Design the cover for a start capacitor that lies on top of a motor's shell, parallel to the shaft. Lengths run from the motor's mounting face, heights from the shaft axis.

The shell's radius is 81.5 mm. The capacitor is 36.5 mm across with 2 mm edge radii. It lies from 81 to 167 mm, and its terminals reach 175 mm. A 4.5 mm foam pad under it should be squeezed to about 3 mm, and the cover must keep it from shifting sideways. Leads rise through a 17 mm grommet at 168 mm.

The shell has two M4 tapped holes at 128 mm, 19.3° to each side of the top. Each carries a spacer 7 mm across and 2 mm long. The screws have serrated 8 mm heads. A 3 mm foam gasket seals the joint.

The terminals see about 200 V (5.3 A × 38 Ω) during a start, so exposed metal must be earthed. Expect splashes and dust. Stay between 30 and 185 mm, and below 152 mm. Yearly need: 20,000.

The capacitor sets the height: 81.5 mm of shell, 3.1 of squeezed pad, 36.5 of capacitor and 0.9 of sheet put the top at 122 mm. The pad then holds the capacitor against the roof.

I draw the cover from 0.91 mm DC01 steel, restrike its brim to the shell's curve, then trim, notch and paint it. Steel can be earthed: the serrated screw heads bite through the paint.

The hood is 44 mm wide, which would leave 2.8 mm on each side of the capacitor. Three ribs pressed into each wall cut that to 0.3 mm. The end walls stand 3 mm beyond capacitor and terminals. At the front, that lets the hood's 5 mm inside corner pass over the capacitor's 2 mm edge.

The brim is 52 × 110 mm and follows the shell 2.05 mm above it, so the spacers stop the screws from crushing the gasket. Two ears widen it to 64 mm at mid-length, each with an open notch 4.5 mm wide for its screw.

CAD program (CadQuery, mm):

```python
"""Capacitor cover. Y is the height above the shaft axis.

Z = 0 lies at the screws, 128 mm behind the motor's mounting face, and Z grows away from that face.
"""

import cadquery as cq

SHELL_R = 81.5
SCREW_HOLE = 4.5
SPACER_L = 2
SADDLE_R = SHELL_R + SPACER_L + 0.05
HOOD_L = 102
HOOD_R = 22
HOOD_TOP = 122
HOOD_T = 0.91
HOOD_CORNER = 6
HOOD_FOOT = 2
BRIM_W = 26
BRIM_L = 55
EAR_W = 32
EAR_L = 11
RIBS, RIB_R, RIB_DEPTH, RIB_FOOT = (-14, 11.5, 37), 3.5, 2.5, 99.5


def all_round(*quarter):
    half = [(x, -y) for x, y in reversed(quarter)] + list(quarter)
    return half + [(-x, -y) for x, y in half]


EAR = [(EAR_W, EAR_L), (BRIM_W, EAR_L + 4), (BRIM_W, BRIM_L)]
BRIM = all_round(*EAR)


def hood_form(inset):
    """The capacitor cover's outer face on its saddle, or the face that lies so far inside it."""
    r, saddle = HOOD_R - inset, SADDLE_R + HOOD_T - inset
    form = (
        cq.Workplane("XY")
        .center(0, HOOD_TOP - HOOD_R - 25)
        .slot2D(50 + 2 * r, 2 * r, 90)
        .extrude(HOOD_L / 2 - inset, both=True)
        .faces("|Z")
        .edges()
        .fillet(HOOD_CORNER - inset)
        .union(cq.Workplane("XY").cylinder(2 * HOOD_L, saddle))
    )
    foot = cq.selectors.BoxSelector((-BRIM_W, HOOD_R, -HOOD_L), (BRIM_W, saddle, HOOD_L))
    form = form.edges(foot).fillet(HOOD_FOOT + inset)

    groove = RIB_R + inset  # the ribs stand inward and centre the capacitor
    feet = cq.Workplane("XZ", origin=(0, RIB_FOOT, 0)).pushPoints(
        [(HOOD_R - RIB_DEPTH + RIB_R, z) for z in RIBS]
    )
    ribs = feet.circle(groove).extrude(-HOOD_R).union(feet.sphere(groove, angle1=0, angle2=90))
    return form.cut(ribs).cut(ribs.mirror("YZ"))


brim = (
    cq.Workplane("XZ")
    .polyline(BRIM)
    .close()
    .extrude(-2 * HOOD_TOP)
    .edges("|Y exc (>Z or <Z)")
    .fillet(2)
    .edges("|Y and (>Z or <Z)")
    .fillet(9)
)
slots = (
    cq.Workplane("XZ")
    .pushPoints([(-EAR_W, 0), (EAR_W, 0)])
    .slot2D(14, SCREW_HOLE)
    .extrude(-HOOD_TOP)
)

cover = hood_form(0).cut(hood_form(HOOD_T)).intersect(brim).cut(slots)

result = cover
```
